This is the lower case of an 18 kg bench instrument, 485 mm long and 430 wide. x runs from the rear, y from the near side, z from the bench.

- Feet are 7 mm high; the upper case begins just above z 100.
- Inner panels have M4 threads behind both long sides at x 10 (z 70) and x 79, 174, 349 and 478 (z 93). They hang the instrument's weight there.
- An inner wall stands on the floor, with M4 threads at x 122, y 110, 260 and 390.
- M3 threads of floor units: (56, 261), (56, 339), (190, 372), (230, 372), (207, 345), (223, 345).
- A belt guard must come out downwards, occupying x 138–390, y 107–322.
- Hoses of 6 mm leave at bench level: near side at x 451, far side at x 127, 425 and 451.
- The power supply needs cooling air from below.
- The instrument runs on 115 or 230 V mains, so the pan must be earthed: a ring tag goes on an M4 stud that stands up from the floor at (14, 180), on bare metal.
- 400 a year.

The pan must carry 18 kg on its side walls and still open underneath. One sheet of 1.5 mm DC01 steel, laser-cut and bent twice, gives a floor and two 93 mm walls. The ends stay open, since the inner panels tie the walls together. It is powder coated, except on the earth stud and a 12 mm circle round it inside, which are masked so that the tag lies on bare steel. The stud is pressed into a 4 mm hole.

Five countersunk M4 holes in each wall meet the threads behind, so no head catches a hand.

The floor opening is 260 × 224 mm and leaves 4 to 5 mm round the guard. Six holes beside it take pressed-in M4 nuts for a hatch.

Each hose slot is 8 mm wide and runs through the bend, from 9 mm inside the floor's edge up to z 16.5. A hole that ended in the bend would be pulled out of shape, and a higher one would lift the hose off the bench. Ten slots of 60 × 4 mm let in air.

The model, in CadQuery:

```python
"""Base pan."""

import cadquery as cq

LENGTH, WIDTH = 485, 430
FLOOR = 7
SEAM = 100
SKIN = 1.5  # sheet thickness
PAN_BEND = 2
PAN_TOP = FLOOR + SKIN
PAN_SCREWS = [(10, 70), (79, 93), (174, 93), (349, 93), (478, 93)]
HOSE_X, HOSE_Z, HOSE_SLOT = 451, 12.5, 8
FOOT_SCREWS = [(122, y) for y in (110, 260, 390)]
HATCH = (134, 102, 394, 326)
HATCH_SCREWS = [(x, y) for x in (150, 264, 378) for y in (94, 334)]
OVEN_DRAIN = (425, 392)
SUPPLY = (56, 300)
PUMP, AIR_VALVE = (210, 372), (215, 345)
LEAK_HOSE_X = 127
CLEAR = {3: 3.4, 4: 4.5}
CLINCH = {4: 5.4}  # hole of a self-clinching nut
SINK = {4: (8, 6)}
EARTH_STUD = (14, 180)


def pair(half, along_y=False, about=(0, 0)):
    return [(about[0], about[1] + s * half) if along_y else (about[0] + s * half, about[1]) for s in (-1, 1)]


SUPPLY_HOLES, PUMP_HOLES, AIR_VALVE_HOLES = pair(39, True, SUPPLY), pair(20, about=PUMP), pair(8, about=AIR_VALVE)

# bent sheet
pan = (
    cq.Workplane("YZ")
    .polyline([
        (0, SEAM), (0, FLOOR), (WIDTH, FLOOR), (WIDTH, SEAM),
        (WIDTH - SKIN, SEAM), (WIDTH - SKIN, PAN_TOP), (SKIN, PAN_TOP), (SKIN, SEAM),
    ])
    .close()
    .extrude(LENGTH)
    .edges("|X").filter(lambda e: abs(e.Center().z - PAN_TOP) < 0.01).fillet(PAN_BEND)
    .edges("|X and <Z").fillet(PAN_BEND + SKIN)
)

# countersunk screws in both side walls
sink, hole = SINK[4]
pan = (
    pan.copyWorkplane(cq.Workplane("XZ"))
    .pushPoints(PAN_SCREWS)
    .cskHole(hole, sink, 90, depth=SKIN)
    .copyWorkplane(cq.Workplane("ZX", origin=(0, WIDTH, 0)))
    .pushPoints([(z, x) for x, z in PAN_SCREWS])
    .cskHole(hole, sink, 90, depth=SKIN)
)

for x, y in ((HOSE_X, 0), (HOSE_X, WIDTH - 9), (OVEN_DRAIN[0], WIDTH - 9), (LEAK_HOSE_X, WIDTH - 9)):  # hose slots run right through the bends
    pan = pan.cut(
        cq.Workplane("XZ", origin=(x, y, HOSE_Z + HOSE_SLOT / 2 - 15))
        .slot2D(30, HOSE_SLOT, 90)
        .extrude(-9)
    )

# hatch
u0, v0, u1, v1 = HATCH
pan = pan.cut(
    cq.Workplane(origin=(u0, v0, FLOOR))
    .box(u1 - u0, v1 - v0, SKIN, centered=False)
    .edges("|Z").fillet(4)
)

# holes in the floor
result = (
    pan.copyWorkplane(cq.Workplane("XY", origin=(0, 0, PAN_TOP)))
    .pushPoints(FOOT_SCREWS).hole(CLEAR[4], SKIN)
    .pushPoints(HATCH_SCREWS).hole(CLINCH[4], SKIN)
    .pushPoints([EARTH_STUD]).hole(4, SKIN)
    .pushPoints(SUPPLY_HOLES + PUMP_HOLES + AIR_VALVE_HOLES).hole(CLEAR[3], SKIN)
    .pushPoints([(56, 70 + 10 * k) for k in range(10)]).slot2D(60, 4).cutBlind(-SKIN)  # air inlet
)
```
